This link joins a robot's shoulder and elbow drives, 225 mm apart. Datum: shoulder axis and shoulder output face; z up, x to the elbow.

- Shoulder drive, below z 0: 70 mm pilot, sixteen M3 on 62 mm; its fixed flange is 96 mm across up to z −31.
- Elbow drive, above z −40.5: 60 mm pilot, sixteen M3 on 54 mm; body 80 mm.
- Base top z −45; outer arm above the elbow z −11.
- A 38 mm gland stands 99 mm behind the shoulder. Clear it at ±142° from straight ahead, and at 148.9° after an overrun.
- Carry an 8 mm stop pin at x 92, tip z −57; it takes 16 kN sideways.
- The outer arm's 8 mm pin, tip z −22, sweeps ±145.5° at 47.5 mm round the elbow, onto 9.53 mm thick buffers centred at ±156.4°.
- Cover both sets of output screws.
- To set the zeros, an 8 mm wide gauge block slides from a slot in this link's underside, 4 mm deep on the centreline, into the base's slot at x 56 to 74; a 5 mm pin passes from below up through the link's full height at x 177.5 and into the outer arm.
- Weight moment 40 N m; drive peak 73 N m.
- 1,200 yearly.

Two drives enter from opposite sides, so the link is a beam with a downward pocket at the shoulder and an upward one at the elbow. I cast it in A356 round one sand core, then mill the seats from above and below.

The gland sets the waist, 62 mm wide. At 148.9° the gland's centre is 99 × sin 31.1° = 51.1 mm from the arm's centreline; less 31 and 19 mm, about 1 mm remains.

Two tunnels lighten the beam, leaving 7 mm above and below. The middle rib keeps 7 mm of metal round the stop pin. At the waist the weight moment gives about 40,000 / 8,660 = 5 MPa, so in normal work stiffness matters more than strength. An overrun asks far more: 16 kN on the stop pin bends the waist sideways by up to 16,000 × 92 = 1,472,000 N mm, and over 14,000 mm³ that is 105 MPa. As-cast A356 would yield, so the casting must be heat-treated to T6, which yields at 165 MPa or more.

A 6 mm web lies under each ring of output screws, and shallow recesses take the caps. The elbow pin runs in a 12 mm race with a milled buffer pocket at each end.

The model, in build123d:

```python
"""Inner arm. Heights count from the base's mounting face: the brief's z 0, the shoulder output face, is z 219 here."""

import math
from collections import namedtuple
from functools import cache
from build123d import *

UP, DOWN = (0, 0, 1), (0, 0, -1)
Holes = namedtuple("Holes", "name kind d depth into at")  # kind: drill, flat, ream, sink, tap (blind) or tap through


def ring_of(circle, angles, z, x=0):
    """Points on a bolt circle of that diameter."""
    return [(x + circle / 2 * math.cos(math.radians(a)), circle / 2 * math.sin(math.radians(a)), z) for a in angles]


def evenly(count, first=0):
    return [first + 360 * k / count for k in range(count)]


def mirrored(circles):
    return [(x, -y, r) for x, y, r in reversed(circles)]


def oblong(x0, x1, half, r):
    return [(x1 - r, half - r, r), (x0 + r, half - r, r), (x0 + r, r - half, r), (x1 - r, r - half, r)]


def lean(height, angle):
    return height * math.tan(math.radians(angle))


INNER_LINK = 225
J2_LIMIT = 145
HEAVY = 9.53
STOCK, DRAFT, CAST_FILLET = 2.5, 1.5, 3  # sand castings
LEAD_IN = 0.5
PITCH = {3: 0.5, 4: 0.7, 5: 0.8, 6: 1}  # ISO 261 coarse
CLEAR = {3: 3.4, 4: 4.5, 5: 5.5, 6: 6.6, 8: 9}  # ISO 273 medium
HEAD_ROOM = {3: 6.5, 4: 8, 5: 10, 8: 18}
SINK = {3: 6.8, 4: 9.1, 5: 11.3, 6: 13.5}  # for ISO 10642 heads
DRILL_POINT = 0.3  # length of a 118 degree point, in diameters
ARM_UNDER, ARM_TOP, SHOULDER_TOP, ELBOW_UNDER = 176, 206, 234, 166
ARM_R, ARM_EDGE = 58.5, 2
WAIST = (80, 91, -60)  # clears the base's gland with a stop buffer crushed flat
ARM_PLAN = [(INNER_LINK, 0, ARM_R), WAIST, (0, 0, ARM_R), *mirrored([WAIST])]
SHOULDER_SWEEP, SHOULDER_OVAL = [(52.5, SHOULDER_TOP), (66, 214), (92, ARM_TOP), (172, ARM_TOP)], 0.9  # control points (r, z); width over length
ELBOW_BOSS = [(ARM_UNDER, -2, 52.5), (ELBOW_UNDER, -4, 49)]  # z, offset toward the shoulder, radius
SHOULDER_SHIFT, SHOULDER_LEDGE = -3, (35, 54, 224, 28)  # the boss leans to the back, and has a step in each side: bearing, radius, z, slope of its wall
SHOULDER_POCKET_R, SHOULDER_POCKET_ROOF, ELBOW_POCKET_R, ELBOW_POCKET_FLOOR = 51, 211, 42.5, 185.5
TUNNEL = [(202, 38, 10), (84, 70, -45), (42, 18, 12), (92, 0, -11), (148, 18, 12), (180, 17, -11)]  # leaves metal round the stop pin and behind the elbow's buffers
TUNNEL_Z = (183, 199)
Reducer = namedtuple("Reducer", "d circle out_d out_circle cup long")  # hat-type strain wave units, sizes 20 and 17
J1_GEAR = Reducer(90, 84, 70, 62, 50.8, 34)
J2_GEAR = Reducer(80, 74, 60, 54, 43.2, 32.5)
J1_SEAT = 185
J2_SEAT = 211
J1_OUT, J2_OUT, OUT_WEB = J1_SEAT + J1_GEAR.long, J2_SEAT - J2_GEAR.long, 6
SHOULDER_CAP, ELBOW_CAP, CAP_GAP, CAP_SEAT = (88, 76), (80, 68), 0.3, 3.1  # caps: diameter and screw circle
STOP_D, STOP_LONG, STOP_PRESS = 8, 40, 0.03  # ISO 8734
J1_STOP_R, J1_STOP_TIP = 92, 162
J2_STOP_R, J2_STOP_TIP = 47.5, 197
Buffer = namedtuple("Buffer", "bore d long tail thick screw screws")  # eye: bore and diameter; tail: middle and radius; screws: size and places
J2_BUFFER = Buffer(6, 10, 10.5, 6, HEAVY, 4, (10.5,))
OVERRUN, BUFFER_PLAY = 0.5, 0.2  # degrees from the end of the range to a buffer, and its play in its seat
RACE_WIDE, RACE_FLOOR = 12, J2_STOP_TIP - 1
RACE_ANGLE = J2_LIMIT + OVERRUN + math.degrees((STOP_D / 2 + J2_BUFFER.d - RACE_WIDE / 2) / J2_STOP_R)


def buffer_plan(size):
    return [(0, 0, size.d / 2), (size.long, 0, size.tail)]


J2_EYE, J2_TAIL_TURN = ring_of(2 * J2_STOP_R, [J2_LIMIT + OVERRUN + math.degrees((STOP_D + J2_BUFFER.d) / 2 / J2_STOP_R)], 0, INNER_LINK)[0], -132
J2_BUFFERS = [Pos(J2_EYE[0], side * J2_EYE[1], RACE_FLOOR) * Rot(0, 0, side * J2_TAIL_TURN) for side in (1, -1)]
BUFFER_POCKETS = [[(*tuple((place * Pos(x, y)).position)[:2], r + BUFFER_PLAY) for x, y, r in buffer_plan(J2_BUFFER)] for place in J2_BUFFERS]
GAUGE_WIDE = 8
GAUGE_DEEP = 4
GAUGE_PIN = 5
ARM_GAUGE_SLOT = oblong(56, 84, GAUGE_WIDE / 2, 3)
J2_BUFFER_TAPS = Holes("J2 stop buffers", "tap", J2_BUFFER.screw, 8, DOWN, [tuple((place * Pos(x, 0)).position) for place in J2_BUFFERS for x in J2_BUFFER.screws])
J1_STOP_HOLE = Holes("stop pin", "ream", STOP_D - STOP_PRESS, J1_STOP_TIP + STOP_LONG - ARM_UNDER, UP, [(J1_STOP_R, 0, ARM_UNDER)])
ARM_ZERO_HOLE = Holes("J2 zero pin", "ream", GAUGE_PIN, ARM_TOP - ELBOW_UNDER, DOWN, [(INNER_LINK - J2_STOP_R, 0, ARM_TOP)])
SHOULDER_CAP_TAPS = Holes("shoulder cap", "tap", 3, 6, DOWN, ring_of(SHOULDER_CAP[1], evenly(4), SHOULDER_TOP - CAP_SEAT))
ELBOW_CAP_TAPS = Holes("elbow cap", "tap", 3, 6, UP, ring_of(ELBOW_CAP[1], evenly(4), ELBOW_UNDER + CAP_SEAT, INNER_LINK))
J1_OUT_HOLES = Holes("J1 output", "drill", CLEAR[3], OUT_WEB, DOWN, ring_of(J1_GEAR.out_circle, evenly(16, 11.25), J1_OUT + OUT_WEB))
J2_OUT_HOLES = Holes("J2 output", "drill", CLEAR[3], OUT_WEB, UP, ring_of(J2_GEAR.out_circle, evenly(16, 11.25), J2_OUT - OUT_WEB, INNER_LINK))


def over(holes, kind, d, mouth, floor, shift=0):
    """Another upright pattern on the same centres, from mouth to floor."""
    return Holes(holes.name, kind, d, abs(floor - mouth), UP if floor > mouth else DOWN, [(x + shift, y, mouth) for x, y, _ in holes.at])


INNER_ARM_HOLES = [over(J1_OUT_HOLES, "flat", HEAD_ROOM[3], SHOULDER_TOP - CAP_SEAT, J1_OUT + OUT_WEB), J1_OUT_HOLES, SHOULDER_CAP_TAPS,
                   over(J2_OUT_HOLES, "flat", HEAD_ROOM[3], ELBOW_UNDER + CAP_SEAT, J2_OUT - OUT_WEB), J2_OUT_HOLES, ELBOW_CAP_TAPS, J1_STOP_HOLE, ARM_ZERO_HOLE, J2_BUFFER_TAPS]


def tangents(circles):
    """For each circle of an outline: the points where the outline meets it, is half way round it and leaves it."""
    ways = [math.atan2(b[1] - a[1], b[0] - a[0]) - math.acos((a[2] - b[2]) / math.dist(a[:2], b[:2]))
            for a, b in zip(circles, circles[1:] + circles[:1])]
    arcs = []
    for (x, y, r), come, go in zip(circles, ways[-1:] + ways, ways):
        turn = (go - come) % math.tau if r > 0 else -((come - go) % math.tau)
        arcs.append([(x + r * math.cos(a), y + r * math.sin(a)) for a in (come, come + turn / 2, go)])
    return arcs


def outline(circles, z=0, inset=0):
    """A sketch at height z: arcs of the circles, joined by their tangents."""
    arcs = tangents([(x, y, r - inset) for x, y, r in circles])
    with BuildSketch(Plane.XY.offset(z)) as sketch:
        with BuildLine():
            for arc, following in zip(arcs, arcs[1:] + arcs[:1]):
                ThreePointArc(*arc)
                Line(arc[2], following[0])
        make_face()
    return sketch.sketch


def disc(d, z, x=0, y=0):
    with BuildSketch(Plane(origin=(x, y, z))) as sketch:
        Circle(d / 2)
    return sketch.sketch


def half_section(points, x=0):
    """A sketch to revolve, from (r, z) points about an upright axis at x."""
    with BuildSketch(Plane.XZ) as sketch:
        with BuildLine():
            Polyline(*[(x + r, z) for r, z in points], close=True)
        make_face()
    return sketch.sketch


def pilot_depth(holes):
    """A blind thread is drilled three pitches deeper than it is tapped."""
    return holes.depth + 3 * PITCH[holes.d]


def reamer_drill(d):
    return round(d - 0.2, 1)


def sink_mouth(holes):
    return next(mouth for size, mouth in SINK.items() if CLEAR[size] == holes.d)


def drill(*patterns):
    """Cuts the hole patterns out of the part that is being built."""
    for holes in patterns:
        r, deep = holes.d / 2, holes.depth
        wall = [(r, 0), (r, deep), (0, deep)]
        if holes.kind == "tap":
            core = holes.d - PITCH[holes.d]
            wall[2:] = [(core / 2, deep), (core / 2, pilot_depth(holes)), (0, pilot_depth(holes) + DRILL_POINT * core)]
        elif holes.kind == "ream":
            core = reamer_drill(holes.d)
            wall = [(r + LEAD_IN, 0), (r, LEAD_IN), (r, deep), (core / 2, deep), (core / 2, deep + 1), (0, deep + 1 + DRILL_POINT * core)]
        elif holes.kind == "sink":
            wall[:1] = [(sink_mouth(holes) / 2, 0), (r, sink_mouth(holes) / 2 - r)]
        tool = Solid.revolve(half_section([(0, 0), *wall]).face(), 360, Axis.Z)
        add([Plane(origin=at, z_dir=holes.into).location * tool for at in holes.at], mode=Mode.SUBTRACT)


def seat(d, mouth, floor, x=0):
    """Cuts an upright round seat with a lead-in chamfer at its mouth."""
    inward = math.copysign(LEAD_IN, floor - mouth)
    wall = [(0, mouth), (d / 2 + LEAD_IN, mouth), (d / 2, mouth + inward), (d / 2, floor), (0, floor)]
    revolve(half_section(wall, x), Axis((x, 0, 0), UP), mode=Mode.SUBTRACT)


def edges_at(part, z):
    return [e for e in part.edges() if all(abs((e @ t).Z - z) < 1e-3 for t in (0, 0.3, 0.7))]


@cache
def inner_arm_body():
    """A waisted beam that swells into the shoulder boss above and has the elbow boss below."""
    reach = INNER_LINK + 2 * ARM_R
    with BuildPart() as boss:
        for z, offset, r in ELBOW_BOSS:
            with BuildSketch(Plane(origin=(INNER_LINK + offset, 0, z))):
                Circle(r)
        loft()
        fillet(edges_at(boss, ELBOW_UNDER), 4)
    with BuildPart() as body:
        with BuildSketch(Plane.YZ.offset(SHOULDER_SHIFT)):
            with BuildLine():
                Bezier(*SHOULDER_SWEEP)
                Polyline(SHOULDER_SWEEP[-1], (reach, ARM_TOP), (reach, ELBOW_UNDER), (0, ELBOW_UNDER), (0, SHOULDER_TOP), SHOULDER_SWEEP[0])
            make_face()
        revolve(axis=Axis((SHOULDER_SHIFT, 0, 0), UP))
        scale(by=(1, SHOULDER_OVAL, 1), about=(0, 0, 0))
        extrude(outline(ARM_PLAN, ARM_UNDER), SHOULDER_TOP - ARM_UNDER + 1, taper=DRAFT, mode=Mode.INTERSECT)
        flanks = [f for f in body.faces() if abs(f.normal_at().Z - math.sin(math.radians(DRAFT))) < 1e-3]
        rim = [e for f in flanks for e in f.edges() if min((e @ 0).Z, (e @ 1).Z) > ARM_TOP - 0.1]
        fillet(rim, ARM_EDGE)
        fillet(edges_at(body, SHOULDER_TOP), ARM_EDGE)
        add(boss.part)
        fillet([e for e in edges_at(body, ARM_UNDER) if e.is_closed], ARM_EDGE)
        bearing, r, z, slope = SHOULDER_LEDGE
        with BuildSketch(*[Plane.XZ.rotated((0, 0, side * bearing)) for side in (1, -1)]) as ledges:
            Polygon((r, z), (2 * r, z), (2 * r, SHOULDER_TOP), (r - lean(SHOULDER_TOP - z, slope), SHOULDER_TOP), align=None)
            fillet(ledges.vertices().sort_by_distance((r, z))[0], 1)
        extrude(amount=ARM_R, both=True, mode=Mode.SUBTRACT)
    return body.part


@cache
def inner_arm_room():
    """The inner arm's core: a pocket for each reducer, and a tunnel on each side of the middle rib."""
    with BuildPart() as room:
        for side in (TUNNEL, mirrored(TUNNEL)):
            extrude(outline(side, TUNNEL_Z[0]), TUNNEL_Z[1] - TUNNEL_Z[0])
        fillet(edges_at(room, TUNNEL_Z[0]) + edges_at(room, TUNNEL_Z[1]), CAST_FILLET)
        for x, r, floor, mouth in ((0, SHOULDER_POCKET_R, SHOULDER_POCKET_ROOF, ARM_UNDER - STOCK), (INNER_LINK, ELBOW_POCKET_R, ELBOW_POCKET_FLOOR, ARM_TOP + STOCK)):
            with BuildPart() as pocket:
                extrude(disc(2 * r, floor, x), mouth - floor)
                fillet(edges_at(pocket, floor), CAST_FILLET)
    return room.part


@cache
def make_inner_arm():
    with BuildPart() as arm:
        add(inner_arm_body())
        add(inner_arm_room(), mode=Mode.SUBTRACT)
        seat(J1_GEAR.out_d, SHOULDER_POCKET_ROOF, J1_OUT)
        seat(J2_GEAR.out_d, ELBOW_POCKET_FLOOR, J2_OUT, INNER_LINK)
        extrude(disc(SHOULDER_CAP[0] + 2 * CAP_GAP, SHOULDER_TOP - CAP_SEAT), 2 * CAP_SEAT, mode=Mode.SUBTRACT)
        extrude(disc(ELBOW_CAP[0] + 2 * CAP_GAP, ELBOW_UNDER + CAP_SEAT, INNER_LINK), -2 * CAP_SEAT, mode=Mode.SUBTRACT)
        with BuildSketch(Plane.XY.offset(RACE_FLOOR)):  # the elbow's stop pin runs in this race; a buffer stands in each end
            with BuildLine(mode=Mode.PRIVATE):
                race = CenterArc((INNER_LINK, 0), J2_STOP_R, -RACE_ANGLE, 2 * RACE_ANGLE)
            SlotArc(race, RACE_WIDE)
        extrude(amount=STOP_LONG, mode=Mode.SUBTRACT)
        for pocket in BUFFER_POCKETS:
            extrude(outline(pocket, RACE_FLOOR), STOP_LONG, mode=Mode.SUBTRACT)
        extrude(outline(ARM_GAUGE_SLOT, ARM_UNDER), GAUGE_DEEP, mode=Mode.SUBTRACT)
        drill(*INNER_ARM_HOLES)
    return arm.part


result = make_inner_arm()
```
